A gantry's column spreads at its head to carry a long cross beam. Two outer webs already support each side of the head. This part is the third web, midway between them.

Take x from the column's centre and z from the floor.

- It joins the column's side plate at x = 540. That plate has windows up to z = 3,188, and a diaphragm backs it from z = 3,325 to 3,337.
- It carries the head plate, whose underside is at z = 4,130 and which ends at x = 2,120.
- With the robot at the beam's end, the beam presses on the head at x = 1,950 with up to 54 kN. A third of that, 18 kN, comes to this web.

Two per gantry, 80 a year.

This is a bracket in plate: deep at the column, shallow at the tip. I cut it by laser from 12 mm S355 and weld it along the side plate and under the head plate.

The root runs from z = 3,340 to the top, 790 mm. Its lower end, where the bracket pushes hardest, comes level with the diaphragm and clear of the windows. From there the edge climbs steeply to (870, 3,830), then gently to (2,100, 4,070), which leaves 60 mm at the tip. The two lower corners are rounded, 60 and 20 mm.

Two 70 mm holes lie at x = 1,000 and 1,270. They are the weakest sections, and about equal. At the first, 18 kN × 0.95 m = 17 kN m on a 275 mm deep plate gives about 140 N/mm², even without help from the head plate. S355 yields at 355.

The part in CadQuery (millimetres):

```python
"""Wing. The third web of the column's head, between its faces. Drawn flat: x runs from the column's centre, y is the height above the floor, and z the plate's thickness."""

import cadquery as cq

# column
width, lip, thick = 1100, 10, 12
top, neck = 4130, 3340
cheek, wing_tip = (870, 3830), (2100, 4070)
wing_holes, wing_hole = ((1000, 4030), (1270, 4030)), 70

WING = [(width / 2, neck), cheek, wing_tip, (wing_tip[0], top)]

root = width / 2 - lip
wing = (
    cq.Workplane("XY")
    .polyline([(root, neck), *WING, (root, top)])
    .close()
    .extrude(thick)
    .edges(cq.selectors.NearestToPointSelector((*cheek, thick / 2)))
    .fillet(60)
    .edges(cq.selectors.NearestToPointSelector((*wing_tip, thick / 2)))
    .fillet(20)
    .faces(">Z")
    .workplane(origin=(0, 0, 0))
    .pushPoints(wing_holes)
    .hole(wing_hole)
)

result = wing
```
